Three of these kit rods tie together the balancing beam of a string-walking toy. Two lie across the beam, 40 mm apart between centres, each with a hinge plugged into both ends; the third fills the 30 mm gap between them. All three are pegged through their middle to a longer rod above. The kit's section is 10 mm square with 7.8 mm cross holes on a 10 mm pitch, and a pegged hole needs a recess 8.4 mm wide and 0.9 mm deep at each face. Hinge plugs are 7.88 mm across and 4.5 mm long and go in along the rod's axis by hand. A fall loads each plug with about 2 N. That comes to 150,000 rods a year, used indoors.

The 30 mm gap sets the length, which gives three cross holes, the middle one for the peg. ABS holds its size well enough for hand-tight fits and moulds cheaply; two slides form the end sockets.

Each end socket is 4.8 mm deep, 0.3 mm more than the plug, and runs into the outer cross hole. That is why only the middle hole has the peg's recess. In an outer hole the recess floor would lie 4.1 mm from the rod's axis and the end socket's wall at 3.9 mm, leaving a skin of 0.2 mm between them. Outer holes therefore take no banded peg flush.

Solid plastic between the round holes would sink and spoil their shape. Three-cornered pockets, 4.3 mm deep from both faces, take it out and leave a 1.4 mm web in the middle and side walls of about 1 mm.

CAD program (build123d, mm):

```python
"""Short rod."""

from functools import cache
from math import radians, tan
from build123d import *

FINE_DRAFT = 0.6  # kit faces and cores
BORE_DRAFT = 0.52
PITCH = 10
HOLE, HOLE_LEAD = 7.8, 0.25
COUNTERBORE = (8.4, 0.9)
SOCKET_DEPTH = 4.8
ROD_WALL = 1.05
ROD_CORNER = 0.3
POCKET_DEPTH, POCKET_CORNER = 4.3, 0.35
SHORT_HOLES = 3
PLUG_LENGTH = 4.5


def lean(height, angle=FINE_DRAFT):
    return height * tan(radians(angle))


def turned(*points):
    """A solid of revolution about Z through (radius, z) points."""
    with BuildPart() as body:
        with BuildSketch(Plane.XZ):
            Polygon(*points, align=None)
        revolve(axis=Axis.Z)
    return body.part


def socket_r(depth):
    """A kit socket narrows by its draft, and has its nominal size where the middle of a plug lies."""
    return HOLE / 2 - lean(depth - PLUG_LENGTH / 2, BORE_DRAFT)


def kit_socket(z0, z1, stepped=True):
    """A kit socket from its mouth at z0 to z1; a stepped one has a counterbore for the peg's band."""
    way, step = 1 if z1 > z0 else -1, COUNTERBORE[1] * stepped
    mouth = [(COUNTERBORE[0] / 2, z0), (COUNTERBORE[0] / 2 - lean(step, 3), z0 + way * step)] if stepped else [(socket_r(0) + HOLE_LEAD, z0)]
    return turned((0, z0), *mouth, (socket_r(step + HOLE_LEAD), z0 + way * (step + HOLE_LEAD)), (socket_r(abs(z1 - z0)), z1), (0, z1))


def drafted(sketch, z0, z1, angle=FINE_DRAFT):
    """A sketch, laid at z0 and drawn to z1, narrowing by the draft."""
    way = (0, 0, 1 if z1 > z0 else -1)
    with BuildPart() as body:
        for face in sketch.faces():
            with BuildPart() as prism:
                extrude(face.moved(Pos(0, 0, z0)), abs(z1 - z0), dir=way)
                if angle:
                    draft([f for f in prism.faces() if abs(f.normal_at().Z) < 0.5], Plane((0, 0, z0), z_dir=way), angle)
    return body.part


def pad(size, corner, at=(0, 0)):
    with BuildSketch() as outline:
        with Locations(at):
            RectangleRounded(*size, corner)
    return outline.sketch


@cache
def web_pockets():
    """The two three-cornered pockets between neighbouring holes."""
    with BuildSketch() as outline:
        Rectangle(PITCH * 0.7, PITCH - 2 * ROD_WALL)
        with GridLocations(PITCH, 0, 2, 1):
            Circle(PITCH / 2 + 0.01, mode=Mode.SUBTRACT)
        fillet(outline.vertices(), POCKET_CORNER)
    return outline.sketch


holes = SHORT_HOLES
end_holes = True

length, half = holes * PITCH, PITCH / 2
with BuildPart() as body:
    add(drafted(pad((length, PITCH), ROD_CORNER), -half, half, BORE_DRAFT))
    for k, place in enumerate(GridLocations(PITCH, 0, holes, 1).locations):
        stepped = not end_holes or 0 < k < holes - 1
        with Locations(place):
            add([kit_socket(half, 0, stepped), kit_socket(-half, 0, stepped)], mode=Mode.SUBTRACT)
    with GridLocations(PITCH, 0, holes - 1, 1):
        for way in (1, -1):
            add(drafted(web_pockets(), way * half, way * (half - POCKET_DEPTH)), mode=Mode.SUBTRACT)
    if end_holes:
        with Locations(*[Plane((way * length / 2, 0, 0), x_dir=(0, 1, 0), z_dir=(-way, 0, 0)) for way in (1, -1)]):
            add(kit_socket(0, SOCKET_DEPTH, stepped=False), mode=Mode.SUBTRACT)

result = body.part
```
